- Sits between a compression spring and a plastic bush at one end of a mixer's removable rotor. It turns with the rotor; the bush stands still.
- Datum: the face that the spring bears on.
- Spring: 10.4 outside, 8.6 inside, ends ground, to be kept centred.
- Bush: acetal, flat flange 14.5 across, 5 mm bore, starting 1 mm from the datum.
- Rotor's journal: 4.9 across, passing through. Its 8 mm shoulder stands 10.5 mm from the datum on the spring's side. To release the rotor it is pushed toward the bush, and must stop after 9 mm.
- Thrust 10 N at up to 80 rpm overnight; 20 N at the end of the push.
- Splashes and ethanol; it's washed with the rotor.
- 3,000 a year.

The spring's ground end would wear a groove in acetal, so a smooth metal face has to run there. An 11 mm disc, 1 mm thick, does it: inside its chamfer, 10 N over π/4 × (10.6² - 5²) = 69 mm² is only 0.15 MPa.

An 8 mm spigot on the other side enters the spring with 0.3 mm of room all round and keeps it centred. The spigot is 1.5 mm long, so the journal's shoulder meets it after 10.5 - 1.5 = 9 mm, and the cup is also the travel stop. The 5 mm bore slides on the 4.9 journal.

It is turned from 303 stainless bar in one chucking, which keeps the running face square to the bore. A 0.2 mm chamfer takes the sharp edge off the rim that faces the bush.

The model, in CadQuery:

```python
"""Spring cup. It centres the spring's end, turns with it and runs flat on the bush; z = 0 bears the spring"""

import cadquery as cq

STUB_D = 8
BUSH_BORE = 5
CUP_D, CUP_T, CUP_L, CUP_CHAMFER = 11, 1, 1.5, 0.2

cup = (
    cq.Workplane("XY")
    .circle(CUP_D / 2)
    .extrude(CUP_T)
    .faces(">Z")
    .edges()
    .chamfer(CUP_CHAMFER)
    .faces("<Z")
    .workplane()
    .circle(STUB_D / 2)
    .extrude(CUP_L)
    .faces("<Z")
    .workplane()
    .hole(BUSH_BORE)
)

result = cup
```
